Design the table on which coated panels are scratched with a pencil. Panels are 120 x 50 mm, 0.3 to 3 mm thick, and must lie flat. The pencil presses with 10 N.

Positions are from the table's middle, x along the panel. The table sits on a block 119 x 38 mm with M3 threads at x ±54, y ±13; the M3 x 12 screws should enter 6 mm, and must go in from above. Two clamp bars, 15 mm wide and 7 mm thick, lie across the ends, centred at x ±53. Each is held by two bought M5 x 16 thumb screws at y ±31.5, pulling up to 200 N each.

Plates lie 2.5 mm under the table, and the thumb screws pass over them as the table moves, with or without a panel. Surfaces get wiped with alcohol. Quantity: 300 a year.

A flat plate does this, milled from 6061-T6 and anodised, with the top faced last so that clamping marks and earlier cuts can't spoil it.

It is 121 mm long, half a millimetre past the panel at each end, and 85 mm wide, which leaves 8.5 mm of metal outside the thumb screws' threads.

Those screws settle the thickness. Through a 7 mm bar, 9 mm of a 16 mm screw is left. In a 10 mm table its tip stays 1 mm inside, so it can't foul the plates below. With a 3 mm panel clamped, 6 mm of thread still holds, more than one diameter.

The four M3 screws are counterbored 4 mm deep. Their 3 mm heads lie 1 mm under the surface, and the 6 mm of plate below leaves the wanted 6 mm in the block. At x ±54 the counterbores are hidden under the clamp bars, and the scratching area stays unbroken.

CAD program (OpenSCAD, mm):

```openscad
// Table.

$fn = 96;

CLEAR_M3 = 3.4;  // ISO 273 medium
COUNTERBORE_M3 = 6;
EDGE = 0.6;  // chamfer on the table's four upright corners
TABLE_L = 121;
TABLE_W = 85;
TABLE_T = 10;
// from above, under the clamp bars
TABLE_SCREW_X = 54;
TABLE_SCREW_Y = 13;
TABLE_SCREW_SINK = 4;
BAR_W = 15;
CLAMP_Y = 31.5;
CLAMP_X = (TABLE_L - BAR_W) / 2;
EPS = 0.01;

// A round hole, down from z = 0.
module bore(d, depth) {
    translate([0, 0, -depth])
        cylinder(d = d, h = depth + EPS);
}

// A clearance hole with room for an ISO 4762 head.
module counterbore(clear, head, sink, depth) {
    bore(clear, depth);
    bore(head, sink);
}

module at_corners(x, y, z) {
    for (i = [-1, 1], j = [-1, 1])
        translate([i * x, j * y, z])
            children();
}

module table() {
    difference() {
        linear_extrude(TABLE_T)
            hull() {
                square([TABLE_L - 2 * EDGE, TABLE_W], center = true);
                square([TABLE_L, TABLE_W - 2 * EDGE], center = true);
            }
        at_corners(CLAMP_X, CLAMP_Y, TABLE_T)
            bore(5, TABLE_T + EPS);  // M5
        at_corners(TABLE_SCREW_X, TABLE_SCREW_Y, TABLE_T)
            counterbore(CLEAR_M3, COUNTERBORE_M3, TABLE_SCREW_SINK, TABLE_T + EPS);
    }
}

table();
```
